- This piece carries a battery's blind-mate connector inside a robot's torso, so that the pack plugs itself in when it is slid home.
- Datum: the connector's centre on its mounting face; X points away from the pack, Y across, Z up.
- Connector: lies against the piece at X = 0 and is held by two M3 screws at Y = ±13, driven from the far side.
- Side plates: inner faces at Y = ±65.5. Each has two 4.5 mm holes at X = 4, Z = ±8 for M4 screws from outside.
- Room: a computer's back at X = 15; a second battery's top at Z = −15. Power leads rise on the pack's side.
- Load: 200 N along X at the middle, when the pack is shoved in hard.
- Indoors, dry. 100 a year.

A plain bar between the side plates does this job: 131 mm long, 24 high and 8 thick. With 3 mm screw heads it reaches X = 11, which leaves 4 mm to the computer.

The ends take M4 threads directly, so no brackets are needed. Two threads at each end, 16 mm apart, also stop the bar from turning.

Two slots, 32 × 14 mm, take out metal and leave strips 5 mm high above and below. They end 12.5 mm from the bar's ends, so the 9.4 mm deep thread holes don't break into them. With the ends taken as hinged, 200 N gives 3.75 N m where the slots reach their full height, 37.5 mm from the ends. Over 107 mm³ that is 35 MPa, and the middle gives about 0.2 mm.

At that stress 6061-T6 is ample and cheaper than 7075. I mill the bar from flat stock and anodise it.

The part in CadQuery (millimetres):

```python
"""Connector bar. The brief's datum lies at (45, 0, 154) here; the axes point the same way."""

import math
import cadquery as cq

LEFT, RIGHT = 1, -1

PITCH = {2: 0.4, 2.5: 0.45, 3: 0.5, 4: 0.7, 5: 0.8, 6: 1, 8: 1.25}
CLEARANCE = {2: 2.4, 2.5: 2.9, 3: 3.4, 4: 4.5, 5: 5.5, 6: 6.6, 8: 8.4}
POINT = 0.18


def tap(m, grip):
    """A blind thread for a screw that goes in by grip: tap and drill each run on by a pitch and a half or more."""
    run_out = math.ceil(16 * PITCH[m]) / 10
    thread, depth = grip + run_out, grip + 2 * run_out
    r, core = m / 2, round(m - PITCH[m], 2) / 2
    return (
        cq.Workplane("XY")
        .polyline([(0, 0), (r, 0), (r, thread), (core, thread), (core, depth), (0, depth + 2 * POINT * core)])
        .close()
        .revolve(360, (0, 0), (0, 1))
    )


FLANK_Y = 65.5

BAR, BAR_SCREWS, CONNECTOR_Z, CONNECTOR_SCREWS = (45, 53), (146, 162), 154, (-13, 13)  # the bar that carries the main pack's connector

(x0, x1), (z0, z1) = BAR, BAR_SCREWS
bar = (
    cq.Workplane("YZ", origin=(x0, 0, CONNECTOR_Z))
    .rect(2 * FLANK_Y, z1 - z0 + 8)
    .pushPoints([(hand * (28 + 46) / 2, 0) for hand in (LEFT, RIGHT)])
    .slot2D(46 - 28 + 2 * 7, 2 * 7)
    .pushPoints([(y, 0) for y in CONNECTOR_SCREWS])
    .circle(CLEARANCE[3] / 2)
    .extrude(x1 - x0)
)

for z in BAR_SCREWS:
    hole = tap(4, 7).translate(((x0 + x1) / 2, -FLANK_Y, z))
    bar = bar.cut(hole).cut(hole.mirror("XZ"))

result = bar
```
